Design the driven gear that pans a hanging camera head without backlash. A second wheel, already designed, is pushed round against yours by springs, so that the pair grips one pinion.

Heights start at the spacer under the pair. The second wheel has 80 teeth of module 1 and a 33 mm bore, is 4.4 mm thick and must turn freely from height 0. Five springs, 5 mm thick and 15 mm long when free, lie at 27 mm radius, half in each wheel; together they give 2.2 Nm.

The 24-tooth pinion stands 52 mm from the axis, with its face from 1 to 11 mm. The shaft is 25 mm, with a 4 mm key reaching 14 mm from its centre. An encoder ring, 40 × 64 × 2 mm, must lie centred on top at 11 mm. A 38 mm locknut presses down at 12.5 mm.

Peak torque is 12 Nm, under a cover; ten wheels a year.

At 52 mm centres with 24 teeth, mine has 80 of module 1. Its teeth carry peak torque plus the springs' grip: 14.2 Nm / 0.04 m = 355 N. On a 6.4 mm face that gives about 130 MPa at the root. 7075 bears it at low weight, and hard anodising protects the flanks.

The blank is turned, then hobbed on its bore so that the teeth run true to the shaft. A hub of 32.95 mm carries the second wheel. It is 4.6 mm high, which leaves that wheel 0.2 mm of end play when the nut is tight.

Five pockets open downward, 15 mm long and 2.6 mm deep. With like pockets in the other wheel they enclose the 5 mm springs. On top, a 39.96 mm boss centres the encoder ring and takes the nut at 12.5 mm. The keyway is broached right through.

The model, in FreeCAD:

```python
"""Pan wheel."""

import math
import FreeCAD as App
import Part
from FreeCAD import Vector

BEARING = {"6804": (20, 23.8, 32, 7), "7005": (25, 32, 47, 12), "698": (8, 11.5, 19, 6), "686": (6, 8.2, 13, 5)}  # bore, inner ring, outside, width
LEAD = 0.4  # lead-in chamfer
KEY_W = 4  # DIN 6885
PAN_WHEEL_TEETH = 80
MODULE = 1
BACKLASH = 0.08
PAN_WHEEL_T = 11
PAN_HUB_D = 33
PAN_HUB_L = 12.5
PAN_KEYWAY_TO = 14.3
SPRING_WHEEL_T = 4.4
WHEEL_PLAY = 0.2
SPRINGS = 5
SPRING_R = 27
SPRING_FREE = 15
SPRING_POCKET_W, SPRING_POCKET_DEPTH = 7.2, 2.6
PAN_RING = (64, 40, 2)
UP = Vector(0, 0, 1)


def polar(radius, angle):
    return Vector(radius * math.cos(math.radians(angle)), radius * math.sin(math.radians(angle)), 0)


def boss(d, z0, z1):
    return Part.makeCylinder(d / 2, z1 - z0, Vector(0, 0, z0))


def gear_outline(teeth):
    """Involute teeth of 20 degrees, one of them centred on +x."""
    pitch_r = MODULE * teeth / 2
    base, root, tip = pitch_r * math.cos(math.radians(20)), pitch_r - 1.25 * MODULE, pitch_r + MODULE

    def involute(radius):
        angle = math.acos(base / radius)
        return math.tan(angle) - angle

    def flank(radius, middle, side):
        half = (math.pi * MODULE / 2 - BACKLASH) / (2 * pitch_r) + involute(pitch_r) - involute(radius)
        return polar(radius, middle + side * math.degrees(half))

    edges, step = [], 360 / teeth
    for middle in (k * step for k in range(teeth)):
        edges.append(Part.Arc(*(flank(r, middle, -1) for r in (root, pitch_r, tip))).toShape())
        edges.append(Part.LineSegment(flank(tip, middle, -1), flank(tip, middle, 1)).toShape())
        edges.append(Part.Arc(*(flank(r, middle, 1) for r in (tip, pitch_r, root))).toShape())
        edges.append(Part.LineSegment(flank(root, middle, 1), flank(root, middle + step, -1)).toShape())
    return Part.Face(Part.Wire(edges))


def spring_pockets(z):
    corner = Vector(SPRING_R - SPRING_POCKET_W / 2, -SPRING_FREE / 2, z)
    pocket = Part.makeBox(SPRING_POCKET_W, SPRING_FREE, SPRING_POCKET_DEPTH, corner)
    upright = [e for e in pocket.Edges if abs(e.Length - SPRING_POCKET_DEPTH) < 1e-6]
    pocket = pocket.makeFillet(1.1, upright)
    return [pocket.rotated(Vector(0, 0, 0), UP, k * 360 / SPRINGS) for k in range(SPRINGS)]


def make_pan_wheel():
    bore, rim = BEARING["7005"][0], SPRING_WHEEL_T + WHEEL_PLAY
    gear = gear_outline(PAN_WHEEL_TEETH)
    gear.translate(Vector(0, 0, rim))
    part = gear.extrude(UP * (PAN_WHEEL_T - rim))
    part = part.fuse(boss(PAN_HUB_D - 0.05, 0, rim))
    part = part.fuse(boss(PAN_RING[1] - 0.04, PAN_WHEEL_T, PAN_HUB_L)).removeSplitter()
    part = part.cut(boss(bore, 0, PAN_HUB_L))
    ends = [e for e in part.Edges if any(abs(e.CenterOfMass.z - z) < 1e-6 for z in (0, PAN_HUB_L))]
    part = part.makeChamfer(LEAD, ends)
    part = part.cut(Part.makeBox(PAN_KEYWAY_TO, KEY_W, PAN_HUB_L, Vector(0, -KEY_W / 2, 0)))
    return part.cut(spring_pockets(rim))


result = make_pan_wheel()
Part.show(result)
```
